This plate closes the top of a small drone's body and carries its battery. Positions are from the body's centre, x right and y forward, in mm.

- Eight M3 standoffs hold it from below, at (±14.5, ±31.5) and (±13.5, ±78). 
- Two upright camera cheeks, 2 thick, stand at x = ±13.5. Each has a tab 6 long, centred on y = 68.5, that this plate must locate fore and aft.
- A servo mount, geared to the camera, hangs underneath. It has two 2.1 pegs, 1.7 tall, to be pressed in at (-8, 46.5) and (5, 46.5), and M2 screws at (-8, 41.5) and (5, 41.5).
- A rubber pad, 33 x 96, is glued on top at the centre, over the mount's screws, and is notched round the screw heads at the inner standoffs. It carries a 720 g battery, which presses with 39 N when the drone, 1.68 kg without cargo, climbs at its full thrust of 92 N.
- A radio receiver is taped underneath.
- The camera tilts up 45° between the cheeks; its lens, 14 across, then rises 0.8 above the plate's underside at about y = 77. Two 4 mm battery leads come up between the rear standoffs. The plate must be open at both places.
- Dry outdoor use; 1,000 a year.

The plate has to carry the battery and to place the camera's gears. I rout it from 2 mm phenolic laminate, which is about half as dense as aluminium and does not screen the receiver.

Taking the battery's load at full thrust, 39 N, at the middle of the 63 mm span gives 614 N mm. The windows leave 20 mm of width there, so the stress is about 46 MPa against roughly 100.

The body is 36 mm wide. It widens to 39 at the inner standoffs, which leaves 3.4 mm outside those holes. The cheek slots are 2.1 x 6.03 mm, with their corners relieved sideways so that the ends bear on the tabs. The peg holes are 2.0 mm, a press fit on the 2.1 mm pegs, and lie in the same plate as the slots, so one setting of the router fixes the gears' distance. The M2 holes are countersunk, because the pad lies over them.

CAD program (CadQuery, mm):

```python
"""Top plate."""

import cadquery as cq

CORNERS = ((1, 1), (-1, 1), (-1, -1), (1, -1))  # front right, front left, rear left, rear right
PLATE_T = 2
M3_CLEAR = 3.2
M2_CLEAR = 2.2
M2_SINK = 4.5
ROUTED_R = 1.5
INNER = (14.5, 31.5)
END = (13.5, 78)
NOSE = [(4.5, 67.5), (9.5, 73), (9.5, 81), (11.5, 83.5), (15, 83.5), (19.5, 79), (19.5, 68), (18, 65)]
TOP_EAR = [(18, 40), (19.5, 37), (19.5, 26), (18, 23)]
TOP_TAIL = [(18, -68), (19.5, -71), (19.5, -80), (15, -84), (11, -84), (8.5, -81), (7, -73.5)]
NOSE_SLOT_Y = 58
NOSE_SLOT = (17, 9)
DIAMOND = [(0, 10), (-7.5, 0), (0, -10), (7.5, 0)]
TRAPEZOID, REAR_WINDOW_Y = [(11, -12), (11, 12), (3, 4), (3, -4)], -60
TAB_Y = 68.5
TAB_W = 6
TAB_PLAY = (0.1, 0.03)
TAB_RELIEF_R = 0.8
MOUNT_X = (-8, 5)
MOUNT_SCREW_Y = 41.5
MOUNT_PEG_Y = 46.5
MOUNT_SCREWS, MOUNT_PEGS = ([(x, y) for x in MOUNT_X] for y in (MOUNT_SCREW_Y, MOUNT_PEG_Y))
PEG_HOLE = 2


def four(x, y):
    return [(a * x, b * y) for a, b in CORNERS]


def aft(points):
    """The points mirrored from the front half to the rear one, in running order."""
    return [(x, -y) for x, y in reversed(points)]


def both_sides(points):
    return points + [(-x, y) for x, y in reversed(points)]


def rounded(points, radius=ROUTED_R):
    """A polygon with every corner rounded, as thick as the plate."""
    return cq.Workplane("XY").polyline(points).close().extrude(PLATE_T).edges("|Z").fillet(radius)


def battery_windows():
    """The windows that the top plate and its pad share."""
    diamond = rounded(DIAMOND, 2.5)
    return (
        rounded(TRAPEZOID)
        .mirror("YZ", union=True)
        .union(diamond.translate((0, INNER[1], 0)))
        .union(diamond.translate((0, -INNER[1], 0)))
    )


def tab_slots():
    """For the tabs of both cheeks; the corners are relieved sideways, so that the ends bear on the tabs."""
    width, length = PLATE_T + TAB_PLAY[0], TAB_W + TAB_PLAY[1]
    tabs = both_sides([(END[0], TAB_Y)])
    shift = length / 2 - TAB_RELIEF_R
    reliefs = (
        cq.Workplane("XY")
        .pushPoints([(x, y + dy) for x, y in tabs for dy in (-shift, shift)])
        .slot2D(width + 2 * TAB_RELIEF_R, 2 * TAB_RELIEF_R)
        .extrude(PLATE_T)
    )
    return cq.Workplane("XY").pushPoints(tabs).rect(width, length).extrude(PLATE_T).union(reliefs)


plate = (
    rounded(both_sides(NOSE + TOP_EAR + aft(TOP_EAR) + TOP_TAIL))
    .cut(battery_windows())
    .cut(rounded(TRAPEZOID).mirror("YZ", union=True).translate((0, REAR_WINDOW_Y, 0)))
    .cut(tab_slots())
)

result = (
    plate.faces(">Z")
    .workplane(origin=(0, 0, PLATE_T))
    .pushPoints([(0, NOSE_SLOT_Y)])
    .slot2D(*NOSE_SLOT)
    .cutThruAll()
    .pushPoints(MOUNT_PEGS)
    .hole(PEG_HOLE)
    .pushPoints(four(*INNER) + four(*END))
    .hole(M3_CLEAR)
    .pushPoints(MOUNT_SCREWS)
    .cskHole(M2_CLEAR, M2_SINK, 90)
)
```
